- Job: carry one loose wafer on a robot wrist, in vacuum, at 5 to 400 °C. No supply lines.
- Datum: inner end of the wrist recess, on the centre line.
- Recess: 36 mm long, 28.5 mm wide at the datum, flanks opening 26.5° each; M4 clamp screw at 34 mm. No trapped air.
- Wafer: 200 ± 0.2 mm, 0.725 mm thick, 53 g, centred at 151.5 mm. Touch only the outer 5 mm of its back; accept it 0.8 mm off lengthwise; hold it at 2.5 m/s².
- Cassette gap: 5.6 mm, at worst 5 mm. Enter mid-gap, then lift 3 mm, with 0.4 mm clear on entry and over the rails.
- Room: 85 mm wide, ending at 256.5 mm. Keep a 20 mm circle open at 241.5 mm.
- Cold push across the tip: 30 N without permanent bend.
- Mass limit: 140 g.
- Quantity: 200 a year. Metal-cutting shop; no ceramics.

Heat rules out aluminium and mass rules out steel, so the blade is milled from titanium grade 2 plate. It weighs 27.35 cm³ × 4.51 = 123 g.

At 3.8 mm over all it has 0.6 mm a side in the tightest gap. Four corner seats, 0.3 mm above the floor, reach at most 4.5 mm in from the wafer's rim. Short walls form a 201.2 mm pocket; their 30° lead-in guides a displaced wafer into it.

Without hollows the blade would weigh 186 g. Three flutes and four smaller hollows, cut from below, leave 0.8 mm webs between ribs of at least 2.5 mm. The underside rises 0.9 mm towards the tip for more room on entry.

A notch of 31 by 20 mm keeps the circle open. In the tang, a 14 mm spine stays solid round the 4.5 mm hole, and the hollows beside it run to 45 mm, venting outside the recess. The flanks stop it turning about its screw.

The model, in CadQuery:

```python
"""Blade."""

from math import cos, hypot, radians, sin, sqrt, tan
import cadquery as cq

LENGTH = 247
WIDTH = 76
THICKNESS = 3.8  # over all; leaves 0.9 a side in a cassette of 6.35 slot pitch, 0.6 in its tightest gap of 5
CORNER_R = 0.5  # prongs and shoulders, so that no corner is sharp
EDGE_BREAK = 0.2
NOSE_R = 1  # under the prongs' ends, so that they can't chip the wafer below
TANG_END = 28.5
TANG_R = 4
FLANK_ANGLE = 26.5
BLEND_R = 6
HOLE_X = 34
HOLE_D = 4.5  # ISO 273 medium clearance for M4
NOTCH_WIDTH = 31
NOTCH_DEPTH = 20
NOTCH_R = 5.5
WAFER_D = 200  # SEMI M1 wafer
WAFER_PLAY = 0.6  # a side; 0.3 is left round the largest wafer at its hottest
POCKET_D = WAFER_D + 2 * WAFER_PLAY
POCKET_X = 151.5
SEAT_Z = 2.7  # 0.3 above the floor, 1.1 under the walls' tops
SEAT_WIDTH = 3.5
SEAT_GAP = 178  # clear length between rear and front seats
SEAT_R = 2.5
SEAT_BREAK = 0.1  # 0.15 at most: no burr meets the wafer's back
LEAD_IN_HEIGHT = 0.8  # guides in a wafer that lies 1.1 off along the blade; below it the walls are upright
LEAD_IN_ANGLE = 30  # from upright: the wafer's own weight takes it down at a friction of 0.5
FLOOR_Z = 2.4  # like any such blade it is no handle: 35 N at the tip at most when cold
RELIEF_R = 102
RELIEF_END_R = 5.5
TIP_FLOOR = 1.5  # the lips stand 1.4 high over it
TAPER_LENGTH = 120
WEB = 0.8  # over each hollow
RIB = 2.5  # round the rim, and between the flutes at their wide end
HOLLOW_R = 4.5
FLUTES = 3  # under the floor; they widen toward the tip as the bending moment falls
FLUTE_X = 70  # the floor is solid at its root and under the rear seats
FLUTE_ROOT_WIDTH = 10
SPINE_WIDTH = 14  # the tang is solid round the hole and under the clamp's middle
TANG_HOLLOW_X = 8
TANG_HOLLOW_END_X = 45  # past the shoulders, so that the wrist traps no air in vacuum
SIDE_Y = WIDTH / 2
SEAT_Y = SIDE_Y - SEAT_WIDTH
REAR_SEAT_X = POCKET_X - SEAT_GAP / 2
FRONT_SEAT_X = POCKET_X + SEAT_GAP / 2
LEAD_IN_Z = THICKNESS - LEAD_IN_HEIGHT
MOUTH_R = POCKET_D / 2 + LEAD_IN_HEIGHT * tan(radians(LEAD_IN_ANGLE))
TAPER_X = LENGTH - TAPER_LENGTH
TAPER_RISE = FLOOR_Z - TIP_FLOOR
FLUTE_PITCH = (WIDTH - RIB) / FLUTES
PRONG_WIDTH = (WIDTH - NOTCH_WIDTH) / 2
RUN_OUT = 10  # the floor is open at both sides and at the tip


def corners(body, *points):
    """The body's upright edges at these points and at their twins across the centre line."""
    return body.edges("|Z").filter(
        lambda edge: any(hypot(edge.Center().x - x, abs(edge.Center().y) - y) < 0.01 for x, y in points)
    )


def edges_along(part, z, *bodies):
    """The part's level edges at height z that follow the outline of one of these bodies."""
    outlines = [body.faces("<Z").wires().val().moved(cq.Location((0, 0, z))) for body in bodies]

    def follows(edge):
        middle = cq.Vertex.makeVertex(*edge.positionAt(0.5).toTuple())
        return min(outline.distance(middle) for outline in outlines) < 0.01

    level = part.edges().filter(lambda edge: abs(edge.startPoint().z - edge.endPoint().z) < 1e-4)
    return level.filter(follows)


def plate_outline():
    """Tang, shoulders, parallel sides and two prongs."""
    flank = radians(FLANK_ANGLE)
    blend_x = (SIDE_Y - TANG_END / 2 - BLEND_R / cos(flank)) / tan(flank)
    flank_end = (blend_x + BLEND_R * sin(flank), SIDE_Y - BLEND_R * cos(flank))
    tang_corner, shoulder = (0, TANG_END / 2), (blend_x + BLEND_R, SIDE_Y)
    prong_outer, prong_inner = (LENGTH, SIDE_Y), (LENGTH, NOTCH_WIDTH / 2)
    notch_corner = (LENGTH - NOTCH_DEPTH, NOTCH_WIDTH / 2)
    half = (
        cq.Workplane("XY")
        .lineTo(*tang_corner)
        .lineTo(*flank_end)
        .tangentArcPoint(shoulder, relative=False)
        .lineTo(*prong_outer)
        .lineTo(*prong_inner)
        .lineTo(*notch_corner)
        .lineTo(LENGTH - NOTCH_DEPTH, 0)
        .close()
        .extrude(THICKNESS)
    )
    half = corners(half, tang_corner).fillet(TANG_R)
    half = corners(half, notch_corner).fillet(NOTCH_R)
    half = corners(half, shoulder, prong_outer, prong_inner).fillet(CORNER_R)
    return half.mirror("XZ", union=True)


def floor_outline():
    """All that is sunk to the floor: from the arc step to the tip, round the four seats."""
    step_x = POCKET_X - sqrt(RELIEF_R**2 - SEAT_Y**2)
    side_y, tip_x = SIDE_Y + RUN_OUT, LENGTH + RUN_OUT
    floor = (
        cq.Workplane("XY")
        .moveTo(step_x, -SEAT_Y)
        .threePointArc((POCKET_X - RELIEF_R, 0), (step_x, SEAT_Y))
        .lineTo(REAR_SEAT_X, SEAT_Y)
        .lineTo(REAR_SEAT_X, side_y)
        .lineTo(FRONT_SEAT_X, side_y)
        .lineTo(FRONT_SEAT_X, SEAT_Y)
        .lineTo(tip_x, SEAT_Y)
        .lineTo(tip_x, -SEAT_Y)
        .lineTo(FRONT_SEAT_X, -SEAT_Y)
        .lineTo(FRONT_SEAT_X, -side_y)
        .lineTo(REAR_SEAT_X, -side_y)
        .lineTo(REAR_SEAT_X, -SEAT_Y)
        .close()
        .extrude(THICKNESS)
    )
    floor = corners(floor, (step_x, SEAT_Y)).fillet(RELIEF_END_R)
    return corners(floor, (REAR_SEAT_X, SEAT_Y), (FRONT_SEAT_X, SEAT_Y)).fillet(SEAT_R)


def side_outline(nose_r=0):
    """The blade seen from the side: level under the tang, then rising to the tip."""
    tip = (LENGTH, TAPER_RISE)
    side = (
        cq.Workplane("XZ")
        .polyline([(0, 0), (TAPER_X, 0), tip, (LENGTH, THICKNESS), (0, THICKNESS)])
        .close()
        .extrude(WIDTH, both=True)
    )
    if nose_r:
        side = side.edges("|Y and >X").edges("<Z").fillet(nose_r)
    return side


def floor_hollows():
    """Three tapered flutes under the floor, and a hollow under each prong."""
    notch_x, root_y, tip_y = LENGTH - NOTCH_DEPTH, FLUTE_ROOT_WIDTH / 2, (FLUTE_PITCH - RIB) / 2
    hollows = cq.Workplane("XY")
    for i in range(FLUTES):
        y = (i - (FLUTES - 1) / 2) * FLUTE_PITCH
        hollows = hollows.polyline(
            [(FLUTE_X, y - root_y), (notch_x - RIB, y - tip_y), (notch_x - RIB, y + tip_y), (FLUTE_X, y + root_y)]
        ).close()
    prong_length = NOTCH_DEPTH - NOSE_R - RIB
    prong_y = (WIDTH - PRONG_WIDTH) / 2
    return (
        hollows.pushPoints([(notch_x + prong_length / 2, -prong_y), (notch_x + prong_length / 2, prong_y)])
        .rect(prong_length, PRONG_WIDTH - 2 * RIB)
        .extrude(FLOOR_Z - WEB)
        .edges("|Z")
        .fillet(HOLLOW_R)
    )


def tang_hollows():
    """One on each side of the spine, a rib's width inside the flank."""
    flank = radians(FLANK_ANGLE)
    rim = [(x, TANG_END / 2 + x * tan(flank) - RIB / cos(flank)) for x in (TANG_HOLLOW_END_X, TANG_HOLLOW_X)]
    return (
        cq.Workplane("XY")
        .polyline([(TANG_HOLLOW_X, SPINE_WIDTH / 2), (TANG_HOLLOW_END_X, SPINE_WIDTH / 2), *rim])
        .close()
        .extrude(THICKNESS - WEB)
        .edges("|Z")
        .fillet(HOLLOW_R)
        .mirror("XZ", union=True)
    )


plate, floor = plate_outline(), floor_outline()

# Tapered underside
blade = plate.intersect(side_outline())

# Mounting hole
blade = blade.faces(">Z").workplane(origin=(HOLE_X, 0, THICKNESS)).hole(HOLE_D)

# Edge breaks round both faces and the hole
taper_start = cq.Vector(TAPER_X, 0, 0)
blade = blade.edges("not |Z").filter(lambda edge: (edge.Center() - taper_start).Length > 1).chamfer(EDGE_BREAK)

# Wafer pocket, down to the seats, with its lead-in
pocket = (
    cq.Workplane("XZ", origin=(POCKET_X, 0, 0))
    .polyline([(0, SEAT_Z), (POCKET_D / 2, SEAT_Z), (POCKET_D / 2, LEAD_IN_Z), (MOUTH_R, THICKNESS), (0, THICKNESS)])
    .close()
    .revolve(360, (0, 0), (0, 1))
)
blade = blade.cut(pocket)

# Floor, which leaves the arc step, the seats and the lips standing
blade = blade.cut(floor.translate((0, 0, FLOOR_Z)))

# Edge break along the floor's open rim
blade = edges_along(blade, FLOOR_Z, plate).chamfer(EDGE_BREAK)

# Fine edge breaks on the arc step, the lips and the seats
blade = edges_along(blade, THICKNESS, floor).chamfer(SEAT_BREAK)
blade = edges_along(blade, SEAT_Z, plate, floor).chamfer(SEAT_BREAK)

# Rounded nose
blade = blade.intersect(side_outline(NOSE_R))

result = blade.cut(floor_hollows()).cut(tang_hollows())
```
